An M5 bolt screws radially into the wall of an aluminium tube, and nobody can reach its nut with a spanner. This part carries the nut in from the tube's open end, lines it up and stops it turning. The tube's bore is 16.6 mm. The bolt's axis lies 15.3 mm in from the end, and its thread reaches the tube's centre. The square nut is 8 mm wide and 4 mm thick; when tight, its edges bear on the bore, so the bolt's pull never reaches this part. Another bolt's tip stands 1.4 mm outside the tube's end. The tube belongs to a combat robot and gets hard shocks. Six a year are required.

Only the nut's tightening torque loads this part, so a solid ABS print is enough. It is a plug 16.4 mm across, 0.1 mm clear all round, and goes in flush with the tube's end.

The nut lies in an 8.2 mm square pocket open to the side. Its floor is 3.3 mm from the axis, which puts the nut's outer edges right at the bore, so the bolt has almost nothing to draw up. Below the floor a 5.4 mm hole runs on past the centre to clear the bolt's tip.

At 22 mm long, the plug keeps 2.6 mm of material beyond the pocket. A screwdriver slot in the outer end lies in line with the nut: it shows the nut's line and lets the plug be turned until the thread meets the bolt hole.

It prints standing on its inner end, so the pocket's roof is only a short bridge.

CAD program (build123d, mm):

```python
"""Nut wedge. Its outer end is z = 0 and goes flush with the tube's; the nut lies toward +x, in line with the screwdriver slot."""

from math import acos, atan2, degrees, hypot, sqrt
from build123d import *

UP = (Align.CENTER, Align.CENTER, Align.MIN)
LEAD_IN = 0.5
FIT = 0.2  # round a bought part in a printed pocket
SHOULDER_D = 6
NUT_FLATS, NUT_T = 8, 4  # DIN 557 M5
M5_CLEAR = 5.4
TUBE_D = 19
TUBE_WALL = 1.2
TUBE_HALF = 58
NUT_WEDGE_LENGTH = 22  # a plug in each end of the tube holds the anchor bolt's nut
WIRE, COIL_R, COIL_PITCH, COIL_TURNS, COIL_FROM = 3, 11.6, 3.1, 6, 19.7  # a spring round the tube; its end hooks round the bolt and so sets the bolt's place
HOOK_R = (SHOULDER_D + WIRE) / 2
ARM_RAISED = 70
BEAM_UNDER = 22
BEAM_BACK = 42
BOLT_LINE = (BEAM_UNDER + BEAM_BACK) / 2
LEG_BOLT = (29, BOLT_LINE)
TUBE_R = TUBE_D / 2
LEG_ANGLE = 180 - ARM_RAISED - degrees(atan2(LEG_BOLT[1], LEG_BOLT[0]) + acos((COIL_R + HOOK_R) / hypot(*LEG_BOLT)))
COIL_ARC = 360 * COIL_TURNS + LEG_ANGLE
ANCHOR_X = round(COIL_FROM + COIL_PITCH * COIL_ARC / 360 + HOOK_R, 1)
TUBE_NUT_SEAT = sqrt((TUBE_R - TUBE_WALL) ** 2 - (NUT_FLATS / 2) ** 2)  # the bolt draws the nut's edges into the bore

r, nut_z = TUBE_R - TUBE_WALL - FIT / 2, TUBE_HALF - ANCHOR_X
with BuildPart() as wedge:
    Cylinder(r, NUT_WEDGE_LENGTH, align=UP)
    chamfer(wedge.edges().filter_by(GeomType.CIRCLE), LEAD_IN)
    with Locations(Pos(TUBE_NUT_SEAT - NUT_T, 0, nut_z) * Rot(0, 90, 0)):
        Box(NUT_FLATS + FIT, NUT_FLATS + FIT, r, align=UP, mode=Mode.SUBTRACT)
        Hole(M5_CLEAR / 2, NUT_T)
    Box(r, 1.5, 1.6, align=UP, mode=Mode.SUBTRACT)

result = wedge.part
```
